This removable lid covers a tow tractor's front bumper, over a safety scanner's viewing slot. Positions are from the centre line and ahead of the body's flat front face. A soft contact edge outlines the bumper and must be free to crush by 30 mm: its face has a 960 mm radius, foremost at 228 mm, corners of 150 mm radius centred at x ±308, 17 mm ahead, and sides running back to x ±432, 90 mm behind. The body has 72 mm corners and sides that widen rearward by 7° each. A flange carries the lid from 0 to 60 mm ahead, with M6 threads at x ±85 and ±255, 28 mm ahead. Someone may lean on the front with 200 N. It works indoors; 200 a year.

The lid must not stop the contact edge from crushing, so its outline runs 30 mm inside the edge's face: a front radius of 930 mm and corners of 120 mm. Toward the body it follows front, corners and tapering sides with a gap of 1 mm, and so wraps round the nose.

Only the flange can hold it, as the slot below must stay open. The front therefore hangs 138 mm free. In 4 mm S235, 200 N spread over 200 mm of the front edge bends it by about 0.8 mm at 52 MPa, so it needs no folded rim that would hang into the view.

It is one flat laser-cut piece. The four holes are 7.6 mm for M6 screws, and this play lets the fitter even out the gap to the body. Hands reach this part, so its edges are broken before powder coating.

The part in FreeCAD (millimetres):

```python
"""Bumper top. It ends 30 mm inside the contact edge's face, behind the edge's whole stroke.

The body's flat front face lies at y = -280, and ahead is -y; z = 0 is the lid's underside. The skirt is the body's outer wall.
"""

import math

import FreeCAD as App
import Part
from FreeCAD import Vector

Z = Vector(0, 0, 1)
SIDES = (-1, 1)


def sin(degrees):
    return math.sin(math.radians(degrees))


def cos(degrees):
    return math.cos(math.radians(degrees))


def tan(degrees):
    return math.tan(math.radians(degrees))


def grid(us, vs):
    return [(u, v) for u in us for v in vs]


def both(*values):
    return [s * v for v in values for s in SIDES]


CLEAR = {3: 3.4, 4: 4.5, 5: 5.5, 6: 6.6, 8: 9, 10: 11, 12: 13.5, 16: 17.5}  # ISO 273, medium
HALF, NOSE, SEAM, TAPER = 395, -280, 10, 7
PLATE = 8
SKIRT_R = 64
BUMPER_HALF, BUMPER_FRONT, BUMPER_REAR, BUMPER_R, BUMPER_CORNER, BUMPER_SWEEP, BUMPER_TUCK = 432, -508, -190, 960, 150, 21.5, 17
BUMPER_T = 4
EDGE_T = 30
BUMPER_SCREWS = grid(both(85, 255), [NOSE - 28])


def outline(corners):
    """A face through the corners; a third number rounds a corner."""
    edges, ends = [], []
    for before, corner, after in zip(corners[-1:] + corners, corners, corners[1:] + corners[:1]):
        p = Vector(*corner[:2])
        if len(corner) == 2 or not corner[2]:
            ends.append((p, p))
            continue
        a, b = (Vector(*before[:2]) - p).normalize(), (Vector(*after[:2]) - p).normalize()
        half = math.degrees(a.getAngle(b)) / 2
        start, end = p + a * (corner[2] / tan(half)), p + b * (corner[2] / tan(half))
        middle = p + (a + b).normalize() * (corner[2] * (1 / sin(half) - 1))
        ends.append((start, end))
        edges.append(Part.Arc(start, middle, end).toShape())
    for (_, start), (end, _) in zip(ends, ends[1:] + ends[:1]):
        edges.append(Part.LineSegment(start, end).toShape())
    return Part.Face(Part.Wire(Part.sortEdges(edges)[0]))


def beside(path, by):
    """The path moved to its left; rounded corners keep their centres."""
    points, moved = [Vector(*p[:2]) for p in path], []
    for k, p in enumerate(points):
        a = (p - points[k - 1] if k else points[1] - p).normalize()
        b = (points[k + 1] - p).normalize() if k < len(points) - 1 else a
        q = p + Z.cross(a + b) * (by / (1 + a.dot(b)))
        moved.append((q.x, q.y, *(r - math.copysign(1, a.cross(b).z) * by for r in path[k][2:])))
    return moved


def holes(diameter, spots):
    return [Part.makeCylinder(diameter / 2, BUMPER_T + 2, Vector(x, y, -1)) for x, y in spots]


def taper_half(y):
    return HALF + (y - SEAM) * tan(TAPER)


def skirt_path():
    """The skirt's outer face, from the -x seam round the nose."""
    corner = (taper_half(NOSE), NOSE, SKIRT_R + PLATE)
    return [(-HALF, SEAM), (-corner[0], *corner[1:]), corner, (HALF, SEAM)]


def bumper_path(inset=0):
    apex = BUMPER_FRONT + BUMPER_R - BUMPER_R / cos(BUMPER_SWEEP)
    x = (BUMPER_HALF + (BUMPER_REAR - apex) * tan(BUMPER_TUCK)) / (1 + tan(BUMPER_SWEEP) * tan(BUMPER_TUCK))
    y = apex + x * tan(BUMPER_SWEEP)
    return beside([(-BUMPER_HALF, BUMPER_REAR), (-x, y, BUMPER_CORNER), (0, apex, BUMPER_R), (x, y, BUMPER_CORNER), (BUMPER_HALF, BUMPER_REAR)], inset)


def bumper_plate(inset, thickness):
    """The bumper's plan as a plate; it wraps the skirt's corners."""
    plate = outline(bumper_path(inset)).extrude(Z * thickness)
    return plate.cut(outline(beside(skirt_path(), -1)).extrude(Z * thickness))


top = bumper_plate(EDGE_T, BUMPER_T)
top = top.cut(holes(CLEAR[6] + 1, BUMPER_SCREWS))

result = top
Part.show(result)
```
